Design the bottom cover for the shoulder link of a surgical robot arm, five a year. Take the shoulder's upright axis as datum: the link's underside is a flat face, 66 mm wide and open inside a 6 mm rim, with a half round about that axis and a wall across it 74 mm away, where a level barrel of 66 mm diameter begins. The opening runs right up to that wall. The cover's underside should run level with the barrel's, 17 mm below the face. M2.5 threads in the face lie 31 mm to each side of the middle line, at 16, 49 and 69 mm toward the barrel, and two more on a 31 mm radius, 48° off the middle line on the far side. Wires lie above the face. The link moves, so every gram counts, and the surface is draped and wiped.

A flat plate would close the link, but the underside has to meet the barrel 17 mm down. Solid, that would weigh about 300 g. I mill the lid from 6061-T6 and hollow it from above, leaving a 6 mm rim and a 2.5 mm floor, which takes out about 165 g.

It stops 0.2 mm short of the barrel's wall, so it seats on its face alone. The link is open there, and over some 40 mm this slit would let fluid from wiping in to the wires: a bead of neutral-cure silicone must close it once the lid is on. Square lower corners would stand out beside the round barrel and catch the drape. Two slanting cuts take 14 mm off them there and run out over 26 mm. The hollow therefore starts 16 mm in from that end. The other lower edges are rounded to 4 mm.

Six of the eight screws seat 7 mm below the face and the two nearest the barrel 2.5 mm, all in scallops open to the side. Their clearance holes leave only 0.55 mm to the edge, the price of keeping the outline smooth.

The slanting cuts set the height of those two seats. At 7 mm the cuts would take away about 40% of the seat under each head, and the heads would stand almost 3 mm out of the slant, where they catch the drape. At 2.5 mm the cuts miss the seats, and the heads lie flush with the slant. M2.5x8 screws reach 5.5 mm into the link there; the other six are M2.5x12 and reach 5 mm.

The model, in build123d:

```python
"""Knuckle lid, the shoulder link's bottom cover. The origin lies on the barrel's axis: x runs toward the barrel and z up,
the shoulder's upright axis stands at x = -82, and the link's flat face is at z = -16."""

import math
from build123d import *

SHOULDER_OFFSET = 82  # origin to the shoulder's upright axis
WALL = 2.5
POCKET_R = 7  # corners of deep pockets
CLEAR = {2: 2.4, 2.5: 2.9, 3: 3.4, 4: 4.5, 5: 5.5, 6: 6.6, 8: 9}  # ISO 273 medium
COUNTERBORE = {2: 4.3, 2.5: 5.2, 3: 6.5, 4: 8, 5: 9.5, 6: 11}
COVER_SCREW = 2.5
BARREL_R = 33
KNUCKLE_SEAM = -16
KNUCKLE_WALL = 8
KNUCKLE_SEAT = -23
KNUCKLE_BEVEL_SEAT = -18.5  # for the two screws nearest the barrel: their heads lie flush with the slanting cuts
KNUCKLE_SCREWS, KNUCKLE_SCREW_R, KNUCKLE_SCREW_ANGLE = (-13, -33, -66), 31, 48
KNUCKLE_BEVEL = (26, 14)
CUT = Mode.SUBTRACT


def polar(radius, angle, centre=(0, 0)):
    return centre[0] + radius * math.cos(math.radians(angle)), centre[1] + radius * math.sin(math.radians(angle))


def mirrored_v(points):
    return [(u, side * v) for u, v in points for side in (1, -1)]


def discs(diameter, points=((0, 0),)):
    with BuildSketch() as sketch:
        with Locations(*points):
            Circle(diameter / 2)
    return sketch.sketch


def round_ended(u0, u1, radius):
    """Square at u0, with a half round about u1."""
    way = math.copysign(radius, u1 - u0)
    with BuildSketch() as sketch:
        with BuildLine():
            Polyline((u1, radius), (u0, radius), (u0, -radius), (u1, -radius))
            ThreePointArc((u1, -radius), (u1 + way, 0), (u1, radius))
        make_face()
    return sketch.sketch


def prism(sketch, start, end, plane=Plane.XY, mode=Mode.ADD):
    return extrude(plane.offset(start).location * sketch, end - start, dir=plane.z_dir, mode=mode)


def holes(diameter, points, start, end, plane=Plane.XY):
    prism(discs(diameter, points), start, end, plane, CUT)


def screw_holes(size, points, face, seat, end, plane=Plane.XY):
    """Clearance holes from face to seat, and counterbores or scallops from there to end."""
    holes(CLEAR[size], points, face, seat, plane)
    holes(COUNTERBORE[size], points, seat, end, plane)


KNUCKLE_POINTS = mirrored_v([*[(x, KNUCKLE_SCREW_R) for x in KNUCKLE_SCREWS], polar(KNUCKLE_SCREW_R, 180 - KNUCKLE_SCREW_ANGLE, (-SHOULDER_OFFSET, 0))])


def knuckle_room(end):
    with BuildSketch() as room:
        add(round_ended(end, -SHOULDER_OFFSET, BARREL_R - 6))
        fillet(room.vertices().group_by(Axis.X)[-1], POCKET_R)
    return room.sketch


end, (run, rise) = -KNUCKLE_WALL - 0.2, KNUCKLE_BEVEL
with BuildPart() as lid:
    prism(round_ended(end, -SHOULDER_OFFSET, BARREL_R), -BARREL_R, KNUCKLE_SEAM)
    fillet([e for e in lid.edges().group_by(Axis.Z)[0] if e.center().X < end - 1], 4)
    for side in (1, -1):  # the corners run out toward the barrel
        split(bisect_by=Plane((end - run, side * BARREL_R, -BARREL_R), z_dir=(1 / run, side / rise, -1 / rise)), keep=Keep.BOTTOM)
    prism(knuckle_room(end - 16), WALL - BARREL_R, KNUCKLE_SEAM, mode=CUT)
    screw_holes(COVER_SCREW, KNUCKLE_POINTS[:2], KNUCKLE_SEAM, KNUCKLE_BEVEL_SEAT, -BARREL_R)  # M2.5x8
    screw_holes(COVER_SCREW, KNUCKLE_POINTS[2:], KNUCKLE_SEAM, KNUCKLE_SEAT, -BARREL_R)  # M2.5x12

result = lid.part
```
